The outer part of a drone's side arm hangs on this hinge part and swings down through 90° by hand. From the arm's axis at the butt face, X outward: the fixed fork's hinge axis lies 41 mm below at X 0, with a slot 20 mm wide whose roof is 12.5 mm above the hinge, and a 1 mm brake lining goes on each side. The hinge bush is 10 mm outside and 15 mm long. An M6 eye bolt pivots at X -11, 39 mm up, reaches to X 69 and carries a thumb nut with a 12 mm nose; it holds the 4.4 kg outer arm on the ground. A 45 x 2 mm tube continues the arm, pegged by an M4 screw through its left side (looking outward) at X 94, and a 28 mm cable seal and conduit bush sit inside. In flight, 201 N m press the faces together. It has to stand rain; 120 are needed a year.

The part joins three things that don't line up: a lug below, a butt face in the middle and a latch on top. I mill it from a 7075-T6 block, as no turned or sheet part has all three, and have it black anodised, since bare 7075 pits in the rain. The body is 44 mm long, and the tube is bonded and pegged on a spigot of 40.8 x 65 mm.

The lug is 18 mm thick, which leaves room for both linings in the 20 mm slot. Its heel reaches 12.5 mm behind the hinge, so it meets the roof of the fork just as the arm hangs plumb and serves as the stop. Towards the tube the lug runs out in a sloping web.

On the ground the bolt holds about 43 N x 445 mm / 80 mm = 240 N, so the latch lug needs only 14 mm of length. Its slot is 7.2 mm wide and open at the top for the bolt to swing in. A recess 12.5 mm wide and 1.5 mm deep traps the nut's nose, so the bolt can't swing out until the nut is eased.

The model, in build123d:

```python
"""Fold knuckle."""

from build123d import *

LEAD_IN = 0.5
WAY_D = 28
TUBE_D, TUBE_WALL, BOND = 45, 2, 0.1
SPIGOT_D = TUBE_D - 2 * TUBE_WALL - 2 * BOND
SPIGOT_L = 65
PEG_IN = 50
FOLD_D = 50
KNUCKLE_L = 44
HINGE_Z = -41
HINGE_R = 12
HINGE_W = 40
HINGE_GAP = 20
BUSH_D = 10
DRAG_T = 1
LUG_W = HINGE_GAP - 2 * DRAG_T
HINGE_ROOF = HINGE_Z + HINGE_R + 0.5
LATCH_Z = 39
LATCH_TOP = 47
LATCH_W = 20
LATCH_SLOT = 7.2
LATCH_LUG = 14
SWING_D = 6
NUT_SEAT_D, NUT_SEAT_DEEP = 12.5, 1.5  # the thumb nut sits in a recess, so that the bolt can't swing out
FOLD_WAIST, FOLD_FILLET = 27, 6.5
FOOT = (Align.CENTER, Align.CENTER, Align.MIN)
HANG = (Align.CENTER, Align.CENTER, Align.MAX)
ALONG_X, ALONG_Y, FLIP = Rot(0, 90, 0), Rot(-90, 0, 0), Rot(180, 0, 0)  # where each turns Z to


def peg(x, d):
    """On the left of a round of diameter d about X, looking out."""
    return Pos(x, d / 2, 0) * ALONG_Y


def fold_section():
    """Across the side fold: round at the tube, drawn out to the hinge below and the latch above."""
    with BuildSketch() as section:
        Polygon((-HINGE_W / 2, HINGE_Z - HINGE_R), (HINGE_W / 2, HINGE_Z - HINGE_R), (HINGE_W / 2, HINGE_ROOF), (FOLD_D / 2, -12), (FOLD_D / 2, 12),
                (LATCH_W / 2, FOLD_WAIST), (LATCH_W / 2, LATCH_TOP), (-LATCH_W / 2, LATCH_TOP), (-LATCH_W / 2, FOLD_WAIST),
                (-FOLD_D / 2, 12), (-FOLD_D / 2, -12), (-HINGE_W / 2, HINGE_ROOF), align=None)
        fillet([v for v in section.vertices() if abs(v.X) == FOLD_D / 2], 20)
        fillet([v for v in section.vertices() if abs(v.Y - FOLD_WAIST) < 0.01 or abs(v.Y - HINGE_ROOF) < 0.01], 11)
    return section.sketch


heel = HINGE_Z - HINGE_ROOF  # the heel meets the roof of the fork when the arm hangs
with BuildPart() as knuckle:
    with BuildSketch(Plane.YZ):
        add(fold_section())
    extrude(amount=KNUCKLE_L)
    with Locations((0, 0, HINGE_ROOF)):
        Box(100, 60, 40, align=HANG, mode=Mode.SUBTRACT)
    with BuildSketch(Plane.XZ) as lug:
        Polygon((heel, HINGE_Z - HINGE_R), (HINGE_R, HINGE_Z - HINGE_R), (KNUCKLE_L, HINGE_ROOF - 4), (KNUCKLE_L, HINGE_ROOF), (0, HINGE_ROOF),
                (0, HINGE_Z + HINGE_R), (heel, HINGE_Z + HINGE_R), align=None)
        fillet([v for v in lug.vertices() if v.X < -1 and v.Y > HINGE_Z], HINGE_R)
    extrude(amount=LUG_W / 2, both=True)
    with BuildSketch(Plane.XZ):
        with Locations((KNUCKLE_L - LATCH_LUG, FOLD_WAIST)):
            RectangleRounded(60, 60, FOLD_FILLET, align=(Align.MAX, Align.MIN))
    extrude(amount=FOLD_D, both=True, mode=Mode.SUBTRACT)
    with BuildSketch(Plane.YZ.offset(KNUCKLE_L)):
        Circle(SPIGOT_D / 2)
    extrude(amount=SPIGOT_L)
    chamfer(knuckle.edges().group_by(Axis.X)[-1], LEAD_IN)
    with Locations((KNUCKLE_L, 0, LATCH_Z - SWING_D / 2)):
        Box(60, LATCH_SLOT, 40, align=FOOT, mode=Mode.SUBTRACT)
    with Locations(Pos(KNUCKLE_L, 0, LATCH_Z) * ALONG_X):
        Hole(NUT_SEAT_D / 2, NUT_SEAT_DEEP)
    with Locations(ALONG_X * FLIP):
        CounterSinkHole(WAY_D / 2, WAY_D / 2 + 2 * LEAD_IN, counter_sink_angle=90)
    with Locations(Pos(0, 0, HINGE_Z) * ALONG_Y):
        Hole(BUSH_D / 2)
    with Locations(peg(KNUCKLE_L + PEG_IN, SPIGOT_D)):
        Hole(4 / 2, SPIGOT_D / 2)

result = knuckle.part
```
